This link joins shoulder (J2) and elbow (J3) of a welding robot. Datum: J2's axis and seat; depth counts away from the turret.

- J2 reducer: 50 mm pilot, six M12 screws on a 92 mm circle, 10 mm dowel 46 mm above the axis
- J3 reducer, 600 mm higher, seat at depth 12: 60 mm pilot, six M10 on a 90 mm circle, dowel 45 mm above its axis; a 14 mm cable bundle passes its centre
- Both sets of screws bear from outside on steel rings 116 mm across
- Cover plate, 72 × 236 mm, at depth 80, centred 370 mm up: M6 screws at ±24, ±105 mm and one at 0, +105
- End stops: turret buffers, 44 mm radially, 1 to 43 mm on the turret's side of the seat, strike at 116 mm radius, 28 mm either side of a line 15° behind the arm's
- Load: 1,375 N m at J2; about 77 kN at a stop in a crash
- Light; 40 a year

The motors carry this link's weight, so it should be hollow and light, and 40 a year suits a sand mould. I choose A356, heat treated to T6, cast round one core and milled on both sides.

Between round ends of 92 and 78 mm radius runs a box with walls of about 8 to 10 mm. At its narrow middle 1,375 N m gives only about 22 MPa. A crash is harder on it: 77 kN at 116 mm radius put up to 8,900 N m into the limb, which is at most about 140 MPa there. Sand-cast A356-T6 yields at about 165 MPa, so the limb holds, but these walls can't be thinned. Two 44 mm windows in the outer wall hold and vent the core; the cover plate closes them. The limb bows outward between its ends.

Under the screws the metal is 25 mm thick at J2 and 22 mm at J3, spot-faced 118 mm across for the rings. The dowel holes are blind, so pressed pins have a floor.

The stop lug is the other hard-worked spot. It is 44 × 56 mm and grows from a foot that joins the hub, with an 8 mm blend. With 27 mm of lever, 77 kN bends it with about 90 MPa; the blend's peak is higher and remains to be tested.

CAD program (build123d, mm):

```python
"""Upper arm: x points forward and z up from J2's axis. J2's seat lies at y = -90, and depth counts from there toward -y."""

import math
from collections import namedtuple
from functools import cache
from build123d import *

CLEAR = {3: 3.4, 4: 4.5, 5: 5.5, 6: 6.6, 8: 9, 10: 11, 12: 13.5, 16: 18, 20: 22}
LEAD_IN = 0.5
DOWEL = (10, 24, 13)
DRAFT = math.tan(math.radians(1.5))
Bolts = namedtuple("Bolts", "m pcd count start", defaults=[0])
UPPER_ARM = 600
Reducer = namedtuple("Reducer", "d case_h spigot spigot_h case_bolts length carrier pilot out_bolts bore tube tube_h gear_z gear_pilot gear_bolts motor_z outlet")
REDUCER_J2 = Reducer(170, 30, 132, 8, Bolts(8, 151, 12), 45, 128, 50, Bolts(12, 92, 6), 0, 0, 0, 0, 0, None, 45, 45)
REDUCER_J3 = Reducer(160, 30, 126, 8, Bolts(6, 144, 8, 22.5), 42, 120, 60, Bolts(10, 90, 6), 34, 38, 42, 16, 46, Bolts(4, 59, 4), 48, 45)
PILOT_H = 4
CHEEK_Y = -REDUCER_J2.motor_z
LUG_CIRCLE = 116
LUG_ANGLE = 105
LUG_W = 56
ARM_LUG_Y = -47
J2_BUFFER = (44, 42, 40)
J2_BUFFER_Y = -68
LUG_FOOT_Y, LUG_BLEND = -95, 8
J2_FACE_D = 186
ARM_LOW_Y, ARM_PARTING, ARM_OUTER_Y = CHEEK_Y - REDUCER_J2.length, -128, -168
ARM_ROWS = [(0, -137, -94, -84, 84, 4, 6), (100, -152, -95, -78, 78, 10, 12), (245, -168, -112, -63, 63, 12, 11),
            (470, -168, -112, -59, 59, 12, 11), (535, -168, -108, -64, 64, 12, 10), (600, -154, -107, -69, 69, 10, 6)]
ARM_ROOM = [(120, -144, -107, -66, 66, 8, 8), (245, -159, -120, -54, 54, 8, 4), (505, -159, -120, -50, 50, 8, 4)]
ARM_HUB_R, ARM_HEAD_R, ARM_LOW_SEAT, ARM_TOP_SEAT = 92, 78, -115, -124
ARM_SEAT_D, ARM_RECESS_FLOOR = 118, ARM_PARTING - 2
ARM_WINDOWS, ARM_WINDOW_D = [(0, 315), (0, 425)], 44
ARM_CLAMPS = [(25, 108), *ARM_WINDOWS]  # holes that hold it on the mill and vent its hollow
ARM_PLATE_Z = 370
ARM_PLATE_SCREWS = (48, 210)
ARM_EARTH = (0, ARM_PLATE_SCREWS[1] / 2)
ELBOW_Y = -60
ARM_TOP_Y = ELBOW_Y - REDUCER_J3.length
WAYS = {"+X": (1, 0, 0), "-X": (-1, 0, 0), "+Y": (0, 1, 0), "-Y": (0, -1, 0), "+Z": (0, 0, 1), "-Z": (0, 0, -1)}
UP = (Align.CENTER, Align.CENTER, Align.MIN)


def at(way, level, point=(0, 0)):
    """A place on a face that looks along way; point holds the two other coordinates in the order x, y, z."""
    origin = list(point)
    origin.insert("XYZ".index(way[1]), level)
    return Location(Plane(tuple(origin), x_dir=(0, 1, 0) if way[1] == "X" else (1, 0, 0), z_dir=WAYS[way]))


def on(way, level, points):
    return [at(way, level, point) for point in points]


def polar(radius, angle, centre=(0, 0)):
    return (centre[0] + radius * math.cos(math.radians(angle)), centre[1] + radius * math.sin(math.radians(angle)))


def circle(bolts, centre=(0, 0), turn=0):
    return [polar(bolts.pcd / 2, bolts.start + turn + 360 * k / bolts.count, centre) for k in range(bolts.count)]


def dowel_spot(reducer, centre=(0, 0)):
    """The dowel that clocks a reducer's carrier lies between two of its bolts."""
    return polar(reducer.out_bolts.pcd / 2, 90, centre)


def corners(width, height, centre=(0, 0)):
    return [(centre[0] + a * width / 2, centre[1] + b * height / 2) for a, b in ((-1, -1), (1, -1), (1, 1), (-1, 1))]


def spun(outline):
    """The solid of an outline of (radius, z) about z."""
    return Solid.revolve(Face(Wire.make_polygon([(r, 0, z) for r, z in outline])), 360, Axis.Z)


def revolved(outline, places=(Location(),), mode=Mode.ADD):
    add([place * spun(outline) for place in places], mode=mode)


def tube_outline(bore, outside, z0, z1):
    return [(bore / 2, z0), (outside / 2, z0), (outside / 2, z1), (bore / 2, z1)]


def drilled(places, d, depth):
    revolved(tube_outline(0, d, -depth, 0), places, Mode.SUBTRACT)


def cleared(places, d, height):
    """A counterbore or spot face that rises from its seat."""
    revolved(tube_outline(0, d, 0, height), places, Mode.SUBTRACT)


def dowelled(places, d, depth, point_angle=140):
    """A blind hole, as for a dowel, that ends in its drill's point."""
    revolved([(0, -depth - d / 2 / math.tan(math.radians(point_angle / 2))), (d / 2, -depth), (d / 2, 0), (0, 0)], places, Mode.SUBTRACT)


def bored(place, steps):
    """A stepped bore with a lead-in at its mouth."""
    outline, top = [(0, 0), (steps[0][0] / 2 + LEAD_IN, 0)], -LEAD_IN
    for d, depth in steps:
        outline += [(d / 2, top), (d / 2, -depth)]
        top = -depth
    revolved(outline + [(0, top)], [place], Mode.SUBTRACT)


def faced(place, width, height, stock=12):
    """Machines the stock off a cast face."""
    with Locations(place):
        Box(width, height, stock, align=UP, mode=Mode.SUBTRACT)


def belt(circles, inset=0):
    """The outline that a belt takes counter-clockwise round circles (a, b, radius); a negative radius is a hollow."""
    wheels = [(Vector(a, b), r - inset) for a, b, r in circles]
    normals = []
    for (p, r), (q, s) in zip(wheels, wheels[1:] + wheels[:1]):
        along, lean = (q - p).normalized(), (r - s) / (q - p).length
        normals.append(along * lean + Vector(along.Y, -along.X) * math.sqrt(1 - lean**2))
    edges = []
    for k, (p, r) in enumerate(wheels):
        (q, s), came, goes = wheels[(k + 1) % len(wheels)], normals[k - 1], normals[k]
        edges += [Edge.make_tangent_arc(p + came * r, Vector(-came.Y, came.X), p + goes * r), Edge.make_line(p + goes * r, q + goes * s)]
    return Wire(edges)


def pad(x0, x1, z0, z1, radius):
    return [(x, z, radius) for x, z in corners(x1 - x0 - 2 * radius, z1 - z0 - 2 * radius, ((x0 + x1) / 2, (z0 + z1) / 2))]


def slab(circles, y0, parting, y1, bevels=(0, 0)):
    """A cast body from y0 to y1 with the outline of a belt in x and z, drafted both ways from the parting."""
    levels = [(parting, 0)]
    for y, bevel, way in ((y0, bevels[0], 1), (y1, bevels[1], -1)):
        lean = abs(y - parting) * DRAFT
        levels += [(y, lean + bevel), (y + way * bevel, lean)] if bevel else [(y, lean)] if lean else []
    return Solid.make_loft([Plane.XZ.offset(-y) * belt(circles, inset) for y, inset in sorted(levels)], ruled=True)


def beam(rows, parting, along="X", blend=4):
    """A cast limb through bevelled sections (station, y0, y1, low, high, bevel at y0, bevel at y1, and a blend if it has its own), drafted both ways from y = parting."""
    wires = []
    for station, y0, y1, low, high, b0, b1, *own in rows:
        side = [(y0, b0 + (parting - y0 - b0) * DRAFT), (y0 + b0, (parting - y0 - b0) * DRAFT), (parting, 0),
                (y1 - b1, (y1 - b1 - parting) * DRAFT), (y1, b1 + (y1 - b1 - parting) * DRAFT)]
        section = [(y, low + lean) for y, lean in side] + [(y, high - lean) for y, lean in side[::-1]]
        face = Face(Wire.make_polygon([(station, y, w) if along == "X" else (w, y, station) for y, w in section]))
        wires.append(face.fillet_2d(own[0] if own else blend, [v for v in face.vertices() if abs(v.Y - parting) > 0.01]).outer_wire())
    return Solid.make_loft(wires, ruled=True)


ARM_LUG, ARM_LUG_ROOT = polar(LUG_CIRCLE, LUG_ANGLE), -104


def stop_lug():
    """J2's lug on its foot, as it would lie on the x axis."""
    half = LUG_W / 2 + (J2_BUFFER_Y - ARM_LUG_ROOT) * DRAFT
    outline = pad(LUG_CIRCLE - J2_BUFFER[0] / 2, LUG_CIRCLE + J2_BUFFER[0] / 2, -half, half, 4)
    with BuildPart() as part:
        add(slab([(x, z, r + LUG_BLEND + 1) for x, z, r in outline], ARM_PARTING, ARM_PARTING, LUG_FOOT_Y))
        add(slab(outline, ARM_LUG_ROOT, ARM_LUG_ROOT, ARM_LUG_Y + 3))
        fillet(part.faces().filter_by(lambda face: face.inner_wires())[0].inner_wires()[0].edges(), LUG_BLEND)
    return part.part


@cache
def upper_arm_casting():
    with BuildPart() as part:
        add(beam(ARM_ROWS, ARM_PARTING, "Z"))
        for z, r, face, back in ((0, ARM_HUB_R, ARM_LOW_Y, -142), (UPPER_ARM, ARM_HEAD_R, ARM_TOP_Y, -160)):
            revolved([(0, back), (r - 9, back), (r - 1, back + 8), (r, ARM_PARTING), (r - 1, face - 3), (r - 7, face + 3), (0, face + 3)], [at("+Y", 0, (0, z))])
        add(Rot(0, -LUG_ANGLE, 0) * stop_lug())
        add(slab(pad(-40, 40, ARM_PLATE_Z - 122, ARM_PLATE_Z + 122, 10), ARM_OUTER_Y - 4, ARM_OUTER_Y + 2, ARM_OUTER_Y + 2))
        revolved([(0, 0), (60, 0), (62, 2), (64, 50), (0, 50)], on("-Y", ARM_RECESS_FLOOR, [(0, 0), (0, UPPER_ARM)]), Mode.SUBTRACT)
    return part.part


@cache
def upper_arm_core():
    with BuildPart() as part:
        add(beam(ARM_ROOM, ARM_PARTING, "Z", 3))
        revolved([(0, -14), (ARM_WINDOW_D / 2, -14), (ARM_WINDOW_D / 2 - 1.5, 30), (0, 30)], on("-Y", ARM_OUTER_Y, ARM_WINDOWS))
    return part.part


head = (0, UPPER_ARM)
with BuildPart() as part:
    add(upper_arm_casting())
    add(upper_arm_core(), mode=Mode.SUBTRACT)
    cleared([at("+Y", ARM_LOW_Y)], J2_FACE_D, 6)
    faced(at("+Y", ARM_LUG_Y, ARM_LUG), 70, 70)
    faced(at("+Y", ARM_TOP_Y, head), 170, 170)
    faced(at("-Y", ARM_OUTER_Y - 2, (0, ARM_PLATE_Z)), 100, 260)
    bored(at("+Y", ARM_LOW_Y), [(REDUCER_J2.pilot, PILOT_H + 1)])
    bored(at("+Y", ARM_TOP_Y, head), [(REDUCER_J3.pilot, 26)])
    cleared([at("-Y", ARM_LOW_SEAT), at("-Y", ARM_TOP_SEAT, head)], ARM_SEAT_D, 20)
    drilled(on("-Y", ARM_LOW_SEAT, circle(REDUCER_J2.out_bolts)), CLEAR[12], 26)
    drilled(on("-Y", ARM_TOP_SEAT, circle(REDUCER_J3.out_bolts, head)), CLEAR[10], 23)
    dowelled([at("+Y", ARM_LOW_Y, dowel_spot(REDUCER_J2)), at("+Y", ARM_TOP_Y, dowel_spot(REDUCER_J3, head))], DOWEL[0], DOWEL[2])
    drilled(on("-Y", ARM_OUTER_Y - 2, [(x, ARM_PLATE_Z + z) for x, z in (*corners(*ARM_PLATE_SCREWS), ARM_EARTH)]), 6, 13)
    drilled(on("+Y", ARM_LOW_Y, ARM_CLAMPS), CLEAR[8], ARM_LOW_Y - ARM_OUTER_Y)

result = part.part
```
